- Body of a binocular's right half: holds barrel, prisms and rear cover, and swings on the hinge.
- Datum: hinge axis and front face; x to the objective, z rearward, mm.
- Barrel: thread M64 x 1 at x 81. Eyepiece axis: x 38.8.
- Prisms on a 5 mm shelf, front face at z 90, filling z 67 to 127. Three cone screws bear at (58.5, −16.4), (84, 29), (43.1, 32.6); two M3 screws pull 67 N each at (49, −14), (68, 33.5).
- Cover at z 128, located within 0.05; M2.5 screws at (67, −18.9), (34.2, 26.4), (92.2, 23.6).
- Hinge shaft: 12.45 in front, 10.45 behind. The left half's eyes fill z 64 to 69 and 107 to 112; ours lie outside them, 0.46 away, with a washer in the rear gap.
- Folding: each half hangs from 46.2 to 79.8 degrees off the plumb line; the arms of the two halves meet at both ends and are the stops.
- The rear eye is squeezed with 1,520 N. A 2.5 mm pin 10 mm off the axis ties the shaft to the front eye: 300 N.
- A rubber covering, 1 mm thick, is glued round the nose and the box.
- Splashes. 3,000 a year.

A thin-walled box with arms, 3,000 times a year, is a die casting: A380, painted. Walls are 2.2 mm and draft is 1.2 degrees, which thickens the box's wall to 3.6 mm at its front shoulder. One core leaves through the conical nose, another through the open rear, so nothing inside is undercut.

Machining is kept to what must fit. The rear mouth is milled 1.5 mm deep to locate the cover. The barrel thread is cut with a relief behind it. The hinge eyes are faced to 5 mm and bored 12.5 and 10.5 mm.

The pin hole is 2.48 mm, for a press fit, and leaves 2.5 mm of metal to the bore. The arms are 11.5 mm thick, so slots beside the eyes bring the metal nearer the wall's thickness.

Inside, five pads rise to z 89. Three have vee grooves for the cone screws, so the shelf has one place only and finds it again after a knock. Two are tapped for the pull screws. Three 6 mm bosses take the cover screws.

CAD program (FreeCAD, mm):

```python
"""Right housing."""

from math import acos, atan2, cos, degrees, dist, hypot, radians, sin, sqrt, tan

import FreeCAD as App
import Part
from FreeCAD import Vector

RELIEF = 2  # width of a thread's relief groove
REAR_PRISM_SHIFT, FRONT_PRISM_SHIFT = 34, 25
SHIFT = hypot(REAR_PRISM_SHIFT, FRONT_PRISM_SHIFT)
OBJECTIVE = (81, 0)
EYE = (OBJECTIVE[0] - SHIFT, 0)
CENTRE = (OBJECTIVE[0] - SHIFT / 2, 0)
SPREAD_MIN = 46.2
WAIST_D = 74.2
SKIN = 1
HOUSING_L = 128
TAIL_D = 48.6
LIP_D = 75
LIP_L = 3
LOBE_R, CROWN_R, CROWN_ANGLE = 24, 32, 100
SHOULDER_Z, SHOULDER_R, CREASE, SLOPE = 56.5, 4, 40, 22
WALL, DRAFT = 2.2, 1.2
HOUSING_THREAD_D, HOUSING_THREAD_END, CORE_D, CORE_L = 64, 11, 62, 120
ARMS_Z, ARM_T, HINGE_EYE_D = (58, 106.5), 11.5, 22
HORN, ARM_TOP, ARM_BOTTOM, HEEL_R = (-2, 13), (27, 21.5), (27, -18), 18
SPOT, LAP_D = 0.5, 22.6  # faces of the hinge eyes
STRADDLE_D, STRADDLE_X = 63, -20  # the inner faces end in the arc of a side cutter
HOLLOW_X, HOLLOW_Y, HOLLOW_W, HOLLOW_T = -13, 1.8, 19, 4.2  # lightening slots behind the laps
FRONT_EYE_BORE, REAR_EYE_BORE = 12.5, 10.5
PIN_D = 2.5
PIN_HOLE = 2.48
PIN_ANGLE = 70
PIN_R = FRONT_EYE_BORE / 2 + 1.5 * PIN_D  # the wall to the bore is as thick as the pin
REGISTER, REGISTER_DEPTH = 2.7, 1.5  # inset and depth of the milled mouth that locates the cover
SHELF_Z = 90
SHELF_GAP = 1
PUSH_PADS, PULL_PADS = [(58.5, -16.4, 270), (84, 29, 50), (43.1, 32.6, 125)], [(49, -14, 270), (68, 33.5, 76)]  # x, y and the way to the wall
PAD_Z, PAD_L, PUSH_PAD_W, PULL_PAD_W, VEE_DEPTH = SHELF_Z - SHELF_GAP, 7, 5, 6, 1.2
ADJUSTER_D = 3
PULL_HOLE = 10.5
BOSSES, BOSS_D = [(67, -18.9), (34.2, 26.4), (92.2, 23.6)], 6
SCREW_D = 2.5
SCREW_HOLE = 7.5
WASHER_T = 0.46


def rod(d, z0, z1, place=(0, 0)):
    return Part.makeCylinder(d / 2, z1 - z0, Vector(*place, z0))


def cone(d0, d1, z0, z1, place):
    return Part.makeCone(d0 / 2, d1 / 2, z1 - z0, Vector(*place, z0))


def polar(centre, radius, angle):
    return centre[0] + radius * cos(radians(angle)), centre[1] + radius * sin(radians(angle))


def line(start, end, z):
    return Part.makeLine(Vector(*start, z), Vector(*end, z))


def arc(centre, radius, start, end, z):
    points = [Vector(*polar(centre, radius, angle), z) for angle in (start, (start + end) / 2, end)]
    return Part.Arc(*points).toShape()


def extruded_polygon(points, direction):
    return Part.Face(Part.makePolygon(points + points[:1])).extrude(direction)


def rounded_outline(centres, radius, z):
    """The outline round equal circles, whose centres run counterclockwise."""
    edges = []
    for i, here in enumerate(centres):
        before, after = centres[i - 1], centres[(i + 1) % len(centres)]
        start = degrees(atan2(here[1] - before[1], here[0] - before[0])) - 90
        end = degrees(atan2(after[1] - here[1], after[0] - here[0])) - 90
        end = start + (end - start) % 360
        edges.append(arc(here, radius, start, end, z))
        edges.append(line(polar(here, radius, end), polar(after, radius, end), z))
    return Part.Wire(edges)


def drafted_block(centres, radius, height, draft):
    top_r = radius - height * tan(radians(draft))
    return Part.makeLoft([rounded_outline(centres, radius, 0), rounded_outline(centres, top_r, height)], True, True)


def body_outline(inset, z):
    """The pear-shaped section of the right housing, inset from the outside of its covering."""
    back_r = LOBE_R + SHIFT / 2
    crown = polar(CENTRE, back_r - CROWN_R, CROWN_ANGLE)
    flank = degrees(atan2(crown[1], crown[0] - EYE[0]) + acos((LOBE_R - CROWN_R) / dist(crown, EYE)))
    lobe_r = LOBE_R - inset
    return Part.Wire([
        arc(OBJECTIVE, lobe_r, 270, 360, z),
        arc(CENTRE, back_r - inset, 0, CROWN_ANGLE, z),
        arc(crown, CROWN_R - inset, CROWN_ANGLE, flank, z),
        line(polar(crown, CROWN_R - inset, flank), polar(EYE, lobe_r, flank), z),
        arc(EYE, lobe_r, flank, 270, z),
        line(polar(EYE, lobe_r, 270), polar(OBJECTIVE, lobe_r, 270), z),
    ])


def space_above(origin, normal, inset):
    space = Part.makeBox(500, 500, 200, Vector(-250, -250, inset))
    space.Placement = App.Placement(Vector(*origin), App.Rotation(Vector(0, 0, 1), Vector(*normal)))
    return space


def prism_box(inset, taper=0):
    """The box round the prisms; its shoulder falls away toward the crown."""
    lean, fall = tan(radians(DRAFT)), tan(radians(SLOPE)) / sqrt(2)
    upper, lower = (space_above((0, 0, SHOULDER_Z), (0, way * lean, 1), inset) for way in (-1, 1))
    slope = space_above((*polar((0, 0), CREASE, 45), SHOULDER_Z), (-fall, -fall, 1), inset)
    depth = HOUSING_L - SHOULDER_Z + 2
    top = body_outline(inset, HOUSING_L)
    if taper:
        foot = body_outline(inset + depth * tan(radians(taper)), HOUSING_L - depth)
        box = Part.makeLoft([top, foot], True, False)
        box = box.common(upper).common(slope).common(lower)
        return box.makeFillet(1.5, [e for e in box.Edges if e.BoundBox.ZMax < SHELF_Z])
    box = Part.Face(top).extrude(Vector(0, 0, -depth)).common(upper).common(slope)
    level = [e for e in box.Edges if isinstance(e.Curve, Part.Line) and e.BoundBox.ZLength < 2]
    box = box.makeFillet(2 * SHOULDER_R - inset, [max(level, key=lambda e: e.Length)])
    ellipses = [e for e in box.Edges if isinstance(e.Curve, Part.Ellipse)]
    box = box.makeFillet(SHOULDER_R - inset, [max(ellipses, key=lambda e: e.Length)])
    return box.common(lower)


def nose_cone(inset):
    return cone(WAIST_D - 2 * inset, TAIL_D - 2 * inset, 0, HOUSING_L, OBJECTIVE)


def hinge_arm():
    """The horns meet when the halves are fully open, the heels when they are closed."""
    taper = ARM_TOP[1] * 2 * tan(radians(DRAFT))
    outline = [(0, 0), polar((0, 0), HEEL_R, -SPREAD_MIN), ARM_BOTTOM, ARM_TOP, HORN, (HORN[0], 0)]
    arm = extruded_polygon([Vector(x, y, 0) for x, y in outline], Vector(0, 0, ARM_T))
    arm = arm.fuse(rod(HINGE_EYE_D, 0, ARM_T)).removeSplitter()
    section = [(0, 0), (2 * ARM_TOP[1], taper), (2 * ARM_TOP[1], ARM_T - taper), (0, ARM_T),
               (-2 * ARM_TOP[1], ARM_T - taper), (-2 * ARM_TOP[1], taper)]
    drafted = extruded_polygon([Vector(-2 * ARM_TOP[0], y, z) for y, z in section], Vector(4 * ARM_TOP[0], 0, 0))
    return arm.common(drafted)


def nose_room():
    # The light's way through the nose
    core = cone(CORE_D, CORE_D - 2 * CORE_L * tan(radians(DRAFT)), 0, CORE_L, OBJECTIVE)
    return nose_cone(SKIN + WALL).common(core)


def make_pad(width, vee):
    height = PAD_Z - SHOULDER_Z
    foot_w = width + 2 * height * tan(radians(DRAFT))
    pad = drafted_block([(0, 0), (PAD_L, 0)], foot_w / 2, height, DRAFT).translated(Vector(0, 0, SHOULDER_Z))
    if vee:
        section = [(0, PAD_Z - VEE_DEPTH), (VEE_DEPTH, PAD_Z), (-VEE_DEPTH, PAD_Z)]
        groove = extruded_polygon([Vector(-2 * PAD_L, y, z) for y, z in section], Vector(4 * PAD_L, 0, 0))
        pad = pad.cut(groove)
    return pad


def prism_room():
    # The room for the cluster, with pads for the shelf's screws and three bosses for the cover
    room = prism_box(SKIN + WALL, DRAFT)
    for pads, width, vee in ((PUSH_PADS, PUSH_PAD_W, True), (PULL_PADS, PULL_PAD_W, False)):
        pad = make_pad(width, vee)
        for x, y, angle in pads:
            room = room.cut(pad.rotated(Vector(0, 0, 0), Vector(0, 0, 1), angle).translated(Vector(x, y, 0)))
    foot_d = BOSS_D + 2 * (HOUSING_L - SHOULDER_Z) * tan(radians(DRAFT))
    for boss in BOSSES:
        room = room.cut(cone(foot_d, BOSS_D, SHOULDER_Z, HOUSING_L, boss))
    return room


def eye_faces():
    """z of the four faces of the hinge eyes, front to rear: the right eyes lie outside the left ones."""
    lap = (ARM_T + WASHER_T) / 2
    return ARMS_Z[0] + SPOT, ARMS_Z[0] + ARM_T - lap, ARMS_Z[1] + lap, ARMS_Z[1] + ARM_T - SPOT


def arm_hollows(box):
    """The slots run from the hinge's side to the wall of the box, each beside its eye."""
    corner_r = 1.2
    u, v = HOLLOW_W / 2 - corner_r, HOLLOW_T / 2 - corner_r
    hollows = []
    for z, way in zip(ARMS_Z, (1, -1)):
        hollow = drafted_block([(-u, -v), (u, -v), (u, v), (-u, v)], corner_r, ARM_TOP[0] - HOLLOW_X, 1)
        hollow.Placement = App.Placement(
            Vector(HOLLOW_X, HOLLOW_Y, z + ARM_T / 2 + way * HOLLOW_T / 2),
            App.Rotation(Vector(1, 1, 1), 120),  # x to y, y to z, z to x
        )
        hollows.append(hollow.cut(box))
    return hollows


first, second, third, fourth = eye_faces()
ledge = HOUSING_L - REGISTER_DEPTH
mouth = Part.Face(body_outline(REGISTER, ledge)).extrude(Vector(0, 0, REGISTER_DEPTH))

box = prism_box(SKIN)
housing = nose_cone(SKIN).fuse(box)
for z in ARMS_Z:
    housing = housing.fuse(hinge_arm().translated(Vector(0, 0, z)))
housing = housing.fuse(rod(LIP_D, 0, LIP_L, OBJECTIVE)).removeSplitter()

for room in (nose_room(), prism_room(), *arm_hollows(box), mouth):
    housing = housing.cut(room)

for bore in (
    rod(HOUSING_THREAD_D, 0, HOUSING_THREAD_END, OBJECTIVE),
    rod(HOUSING_THREAD_D + 0.4, HOUSING_THREAD_END, HOUSING_THREAD_END + RELIEF, OBJECTIVE),
    rod(LAP_D, ARMS_Z[0] - 1, first),
    rod(LAP_D, fourth, HOUSING_L),
    rod(STRADDLE_D, second, third, (STRADDLE_X, 0)),
    rod(FRONT_EYE_BORE, first, second),
    rod(REAR_EYE_BORE, third, fourth),
    rod(PIN_HOLE, first, second, polar((0, 0), PIN_R, PIN_ANGLE)),
    *(rod(ADJUSTER_D, PAD_Z - PULL_HOLE, PAD_Z, (x, y)) for x, y, _ in PULL_PADS),
    *(rod(SCREW_D, ledge - SCREW_HOLE, ledge, boss) for boss in BOSSES),
):
    housing = housing.cut(bore)

result = housing.removeSplitter()
Part.show(result)
```
